In a robot's camera head, this piece stands on the pan servo and carries the tilt servo. Datum: the pan axis, on top of the pan servo's horn; sizes in mm.

- Horn: 18 across, with two M2.5 threads, 6 ahead and 6 behind.
- Tilt axis: crosswise, 70 up and 12 behind.
- Tilt servo: 32 wide, its underside 60 up. Two M3 threads in it, 6 deep, 32 behind, 10 to each side.
- At 75° down the camera's edge comes 12 ahead of the datum, at horn height. Stay within 10 ahead.
- The servos give up to 3 N m at 18°/s; camera and tilt servo weigh 0.3 kg.
- Both servos can be changed. 50 a year.

The servo's threads lie 32 mm behind the pan axis, so the yoke is a foot with a column at its rear. This also leaves the space ahead free for the camera as it looks down; the foot ends 9.5 mm ahead.

The column is 20 x 32 mm and 60 high. Two bores from below, 53 mm deep, let M3 x 12 screws clamp the servo through the last 7 mm, with 5 mm in its threads. Even with both bores taken off, 3 N m gives only about 2.4 MPa at its root, which PA12 carries easily.

The foot widens from 19 mm at the horn to 34 mm under the column, and a 16 mm wide rib braces the corner between them. Its weak section is at the horn's rear screw, where only 16.1 mm of its width is left. At 5 mm thick, 3 N m would give about 45 MPa there, and sintered PA12 breaks at about 48 MPa. So the foot is 9 mm thick from 3 mm ahead of the pan axis back, which brings this down to about 14 MPa. Further ahead it is 5 mm thick, to clear the camera. The horn's screws are countersunk, an M2.5 x 8 ahead and an M2.5 x 12 behind, each with 3 mm in its thread.

Deep bores, rib and column in one light piece suit sintering from nylon powder; fifty a year don't repay a mould.

The part in OpenSCAD (millimetres):

```openscad
// Yoke.

$fn = 96;
eps = 0.01;

HOLDER_Z = 1284;
HOLDER_T = 8;
PAN_X = -243;
PAN_SERVO = [51, 21.4, 36];
HORN_T = 4;
HORN_BOLTS = 12;
PAN_Z = HOLDER_Z + HOLDER_T + PAN_SERVO[2] + HORN_T;
YOKE_T = 5;
TILT_X = -231;
TILT_Z = 1402;
TILT_SERVO = [20, 32, 40];  // the camera lies wholly before the tilt axis
HEEL_T = 9;
HEEL_X = -3;  // the foot is so thick from here back, for its strength at the horn's rear screw
CLEAR_M2_5 = 2.9;
CLEAR_M3 = 3.4;
COUNTERBORE_M3 = 6.5;
SUNK_HEAD_M2_5 = 4.7;  // ISO 14581

TILT_SEAT = TILT_SERVO[2] - TILT_SERVO[0];  // the tilt servo lies on the yoke so far behind its axis
TILT_SCREWS = [-10, 10];
TILT_FOOT = -TILT_SERVO[0] / 2;
YOKE_H = TILT_Z + TILT_FOOT - PAN_Z;

back = TILT_X + TILT_SEAT - PAN_X;

module rectangle(w, h, radius) {
    offset(r = radius)
        square([w - 2 * radius, h - 2 * radius], center = true);
}

module foot() {
    // round front, around the horn
    hull() {
        for (y = [-1.5, 1.5])
            translate([-1.5, y]) circle(r = 8);
        translate([0, -9.5]) square([8, 19]);
    }
    // wide back, under the tilt servo
    hull() {
        polygon([[7, -9.5], [back - 11, -17], [back - 11, 17], [7, 9.5]]);
        for (y = [-14, 14])
            translate([back + 8, y]) circle(r = 3);
    }
}

// Screw hole down from z = 0, with a conical seat for the head.
module countersink(d, head, depth) {
    sink = (head - d) / 2;
    translate([0, 0, -depth - eps]) cylinder(d = d, h = depth + 2 * eps);
    translate([0, 0, -sink]) cylinder(d1 = d, d2 = head, h = sink);
    translate([0, 0, -eps / 10]) cylinder(d = head, h = eps);
}

// Screw hole up from z = 0, with a wide bore for the head.
module counterbore(d, head_d, head, depth) {
    translate([0, 0, -eps]) cylinder(d = head_d, h = head + eps);
    translate([0, 0, -eps]) cylinder(d = d, h = depth + 2 * eps);
}

module yoke() {
    difference() {
        union() {
            difference() {
                linear_extrude(HEEL_T) foot();
                // thinner ahead, to clear the camera
                translate([HEEL_X - 10, -10, YOKE_T]) cube([10, 20, HEEL_T]);
            }
            translate([back, 0, 0])
                linear_extrude(YOKE_H) rectangle(TILT_SERVO[0], TILT_SERVO[1], 3);
            // rib, sunk into the foot and the post
            rotate([90, 0, 0])
                linear_extrude(16, center = true)
                    polygon([
                        [11, HEEL_T], [11, HEEL_T - 1], [back - 9, HEEL_T - 1],
                        [back - 9, 25], [back - 10, 25]
                    ]);
        }
        translate([-HORN_BOLTS / 2, 0, YOKE_T])
            countersink(CLEAR_M2_5, SUNK_HEAD_M2_5, YOKE_T);  // M2.5 x 8
        translate([HORN_BOLTS / 2, 0, HEEL_T])
            countersink(CLEAR_M2_5, SUNK_HEAD_M2_5, HEEL_T);  // M2.5 x 12
        for (y = TILT_SCREWS)
            translate([back, y, 0])
                counterbore(CLEAR_M3, COUNTERBORE_M3, YOKE_H - 7, YOKE_H);
    }
}

yoke();
```
